Body units of a small walking robot are threaded on two parallel 5 mm carbon rods, 9 mm apart between centres. We need a stop that grips both rods and keeps a unit from sliding along them. One sits at each end of each unit, so twelve are needed a year.

It bears on the unit's flat end face, 20 mm wide and 12 mm high, centred on the rods. Along the rods there is 10.5 mm of room from that face; above and below, the unit's beams leave 14 mm each way from the rods' plane. Once assembled, it can be reached only from below, through a 5 mm hole. That hole's axis passes midway between the rods, 5 mm from the end face.

The two legs of a unit push it along the rods with up to 13 N. Use is indoors and dry.

Only one screw can be reached, so one screw has to grip both rods. The collar is an 18 × 9 × 10 mm block with two bores joined by a 0.8 mm slit. An M2 screw midway between them draws the slit shut on both rods at once. It stands 5 mm from the end face, in line with the access hole, and its nut sits in a hexagonal pocket on top, so nobody has to hold it.

The piece is filament-printed in ABS, solid because the screw squeezes it, and on end so that the bores stand upright. They are reamed to 5.1 mm, which leaves the screw little to close. At 10 mm long it fits the 10.5 mm of room. About 2 mm of wall remains outside each bore.

The part in CadQuery (millimetres):

```python
"""Collar. The origin is its middle, midway between the rods and 5 mm from the unit's end face; y runs along the rods, z up."""

import math

import cadquery as cq

M2_CLOSE = 2.2
M2_NUT_AF = 4
M2_NUT_H = 1.6
PLAY = 0.15  # a side, where one piece is pushed into another
LEAD_IN = 0.3
ROD_X = 4.5
ROD_BORE = 5.1
COLLAR_W, COLLAR_L, COLLAR_H, COLLAR_SLIT = 18, 10, 9, 0.8
BOTH = (1, -1)


def bore(d, start, length):
    """A through hole along y with a lead-in at each end."""
    r = d / 2
    section = [(0, 0), (r + LEAD_IN, 0), (r, LEAD_IN), (r, length - LEAD_IN), (r + LEAD_IN, length), (0, length)]
    return cq.Workplane("XY").polyline(section).close().revolve(360, (0, 0, 0), (0, 1, 0)).translate(start)


collar = (
    cq.Workplane("XY")
    .box(COLLAR_W, COLLAR_L, COLLAR_H)
    .edges("|Y")
    .fillet(1)
    .cut(cq.Workplane("XY").box(2 * ROD_X, COLLAR_L, COLLAR_SLIT))  # the screw draws this slit shut
)
for side in BOTH:
    collar = collar.cut(bore(ROD_BORE, (side * ROD_X, -COLLAR_L / 2, 0), COLLAR_L))

collar = collar.cut(cq.Workplane("XY").circle(M2_CLOSE / 2).extrude(COLLAR_H, both=True))

# pocket of the M2 nut
nut_r = (M2_NUT_AF / 2 + PLAY) / math.cos(math.radians(30))  # to a corner
corners = [
    (nut_r * math.cos(math.radians(a)), nut_r * math.sin(math.radians(a)))
    for a in range(30, 390, 60)
]
pocket = cq.Workplane("XY", origin=(0, 0, COLLAR_H / 2)).polyline(corners).close().extrude(-M2_NUT_H)

result = collar.cut(pocket)
```
